The front wall of a hollow steel column that carries a 4 m boom for welding robots.

Heights are from the wall's lower edge, which stands on the column's foot plate.
- It closes the space between two side walls, 950 mm apart, and is welded to both.
- Up to 1,380 mm its outer face is upright. From there it must lean forward, to meet the underside of a head plate at 2,160 mm with its outer face 82 mm further out.
- A cross plate, welded inside, lies at 1,330 to 1,340 mm.
- It carries about 50 kN downward from the boom's overhang.
- Two signs are screwed to the outer face with M5 screws: one centred at 1,265 mm with holes 356 × 156 mm apart, one at 1,075 mm with holes 256 × 166 mm apart.
- Indoors, painted with the column.
- 40 a year.

Two plates would need a full-width seam just where the wall changes direction. One S235 sheet, laser-cut and folded once, avoids it. The legs are 1,380 and 781 mm long, and the fold is 6°: 781 × sin 6° = 82 mm, which brings the top edge under the head plate.

At 10 mm thick and 950 mm wide, 50 kN gives 50,000 / 9,500 = 5 MPa. Strength is no issue; the thickness is there for stiffness and for threads. At the fold the load changes direction and pushes sideways with 50 × sin 6° = 5 kN. The cross plate, 40 mm below, takes that push, so the wall needs no rib of its own.

The eight M5 threads go right through, which gives 10 mm or two diameters, and the signs need no nuts inside a closed column. They are drilled in a jig. The upper two come out 0.5 mm above the cross plate, so its seam has to run on the underside there.

The model, in build123d:

```python
"""Column front, drawn lying down: x is the height from its lower edge, and z points from its outer face into the column."""

import math
from typing import NamedTuple
from build123d import *

PITCH = {3: 0.5, 4: 0.7, 5: 0.8, 6: 1, 8: 1.25, 10: 1.5, 12: 1.75, 16: 2, 20: 2.5}
TAP_DRILL = {3: 2.5, 4: 3.3, 5: 4.2, 6: 5, 8: 6.8, 10: 8.5, 12: 10.2, 16: 14, 20: 17.5}
CLEARANCE = {3: 3.4, 4: 4.5, 5: 5.5, 6: 6.6, 8: 9, 10: 11, 12: 13.5, 16: 17.5, 20: 22, 24: 26}
COUNTERBORE = {3: 6.5, 4: 8, 5: 10, 6: 11, 8: 15, 10: 18, 12: 20, 16: 26, 20: 33}
COUNTERSINK = 2.3  # times the screw, ISO 10642
LEAD_IN = 0.5
PAD_THICK = 10
WAYS = {"+X": (1, 0, 0), "-X": (-1, 0, 0), "+Y": (0, 1, 0), "-Y": (0, -1, 0), "+Z": (0, 0, 1), "-Z": (0, 0, -1)}


def facing(way, x=0, y=0, z=0):
    """The plane through a point that looks along an axis."""
    return Plane((x, y, z), x_dir=(0, 1, 0) if "X" in way else (1, 0, 0), z_dir=WAYS[way])


def polar(radius, angle):
    return radius * math.cos(math.radians(angle)), radius * math.sin(math.radians(angle))


def corners(width, height, x=0, y=0):
    return [(x + u * width / 2, y + v * height / 2) for u, v in ((-1, -1), (1, -1), (1, 1), (-1, 1))]


class Holes(NamedTuple):
    """Like holes in one face. m: their screw; sink: the depth of their counterbore."""
    kind: str
    on: Plane
    at: list
    d: float
    depth: float
    through: bool = True
    m: int = 0
    sink: float = 0


def clear(on, at, m, depth, sink=0):
    return Holes("drilled", on, at, CLEARANCE[m], depth, True, m, sink)


def tapped(on, at, m, depth, through=False):
    return Holes("tapped", on, at, m, depth, through, m)


class Strip(NamedTuple):
    """Folded sheet: flat legs along x with a bend between each two; a positive angle folds up."""
    legs: tuple
    angles: tuple
    radius: float
    thick: float
    width: float


RAIL_Y = (-900, 400)
BED_BEAM = (200, 300, 10)
FOOT = (200, 330, 25)
BED_Z = FOOT[2]
SEAT = (80, 40)
SEAT_Z = BED_Z + BED_BEAM[1] + SEAT[1]
BLOCK_TOP = 70
BED_WIDTH = RAIL_Y[1] - RAIL_Y[0] + BED_BEAM[0]
CARRIAGE = (2200, BED_WIDTH, 30)
CARRIAGE_Z = SEAT_Z + BLOCK_TOP + PAD_THICK
DECK_TOP = CARRIAGE_Z + CARRIAGE[2]
WALL = 10
COLUMN_WIDTH = 970
KNEE_Z = 1900
COLUMN_FOOT = (1150, 1340, 25)
COLUMN_Z = DECK_TOP + 2 * PAD_THICK + COLUMN_FOOT[2]
NAME_PLATE, RATING_PLATE, SIGN_THICK, SIGN_EDGE = (380, 180, 1785), (280, 190, 1595), 2, 12  # wide, high, over the floor


def outline(points, mode=Mode.ADD):
    """In a sketch: a polygon; a third number rounds that corner."""
    with BuildSketch(mode=Mode.PRIVATE) as shape:
        Polygon(*[p[:2] for p in points], align=None)
        for x, y, radius in (p for p in points if len(p) > 2):
            fillet(shape.vertices().sort_by_distance((x, y, 0))[0], radius)
    face = shape.sketch.face()
    return add(face if face.normal_at().Z > 0 else -face, mode=mode)


def turned(points, on=Plane.XY, mode=Mode.ADD):
    """Revolves an outline of (radius, height) about the plane's normal."""
    with BuildSketch(Plane(on.origin, on.x_dir, -on.y_dir), mode=Mode.PRIVATE) as section:
        outline(points)
    return revolve(section.sketch, Axis(on.origin, on.z_dir), mode=mode)


def drill_depth(holes):
    """How deep the drill's full diameter goes: on past a blind thread or reamed hole."""
    return holes.depth + (0 if holes.through else 3 * PITCH[holes.m] if holes.kind == "tapped" else 1)


def drill_size(holes):
    return {"tapped": TAP_DRILL.get(holes.m), "reamed": holes.d - 0.15}.get(holes.kind, holes.d)


def drill(*patterns):
    for h in patterns:
        r, core = h.d / 2, drill_size(h) / 2
        mouth = [(r + LEAD_IN, 0), (r, -LEAD_IN)] if h.kind == "seat" else [(r, 0)]
        if h.sink:
            mouth = [(COUNTERBORE[h.m] / 2, 0), (COUNTERBORE[h.m] / 2, -h.sink), (r, -h.sink)]
        if h.kind == "countersunk":
            mouth = [(COUNTERSINK * h.m / 2, 0), (r, r - COUNTERSINK * h.m / 2)]
        floor, point = [(r, -h.depth), (0, -h.depth)], (0, -drill_depth(h) - core * math.tan(math.radians(20)))
        if not h.through and h.kind == "tapped":
            floor = [(r, -h.depth), (core, -h.depth), (core, -drill_depth(h)), point]
        if not h.through and h.kind == "reamed":
            floor = [(r, -drill_depth(h)), point]
        cutter = turned([(0, 0), *mouth, *floor], mode=Mode.PRIVATE)
        with Locations(*[h.on.location * Pos(*p) for p in h.at]):
            add(cutter, mode=Mode.SUBTRACT)


def fold(strip):
    """The strip's first leg starts at the origin and lies on z = 0; its width is centred on y = 0."""
    at, heading, half = Vector(0, strip.thick / 2), 0, strip.thick / 2
    with BuildSketch(Plane.XZ, mode=Mode.PRIVATE) as section:
        for leg, angle in zip(strip.legs, (*strip.angles, 0)):
            with Locations(Location(at, heading)):
                Rectangle(leg, strip.thick, align=(Align.MIN, Align.CENTER))
            at += Vector(*polar(leg, heading))
            if angle:
                side = math.copysign(90, angle)
                centre = at + Vector(*polar(strip.radius + half, heading + side))
                rim = [[centre + Vector(*polar(r, heading - side + angle * k / 2)) for k in range(3)] for r in (strip.radius, strip.radius + strip.thick)]
                add(Face(Wire([Edge.make_three_point_arc(*rim[0]), Edge.make_line(rim[0][2], rim[1][2]), Edge.make_three_point_arc(*rim[1][::-1]), Edge.make_line(rim[1][0], rim[0][0])])))
                at, heading = (rim[0][2] + rim[1][2]) / 2, heading + angle
    extrude(section.sketch, strip.width / 2, both=True)


COLUMN_INSIDE = COLUMN_WIDTH - 2 * WALL
FRONT_LEAN = 6
COLUMN_FRONT_STRIP = Strip((KNEE_Z - COLUMN_Z, 781), (-FRONT_LEAN,), 20, WALL, COLUMN_INSIDE)
SIGN_SCREWS = {sign: clear(facing("+Z", z=SIGN_THICK), corners(sign[0] - 2 * SIGN_EDGE, sign[1] - 2 * SIGN_EDGE), 5, SIGN_THICK) for sign in (NAME_PLATE, RATING_PLATE)}
SIGN_THREADS = tapped(facing("-Z"), [(sign[2] - COLUMN_Z + v, u) for sign, holes in SIGN_SCREWS.items() for u, v in holes.at], 5, WALL, True)

with BuildPart() as front:
    fold(COLUMN_FRONT_STRIP)
    drill(SIGN_THREADS)

result = front.part
```
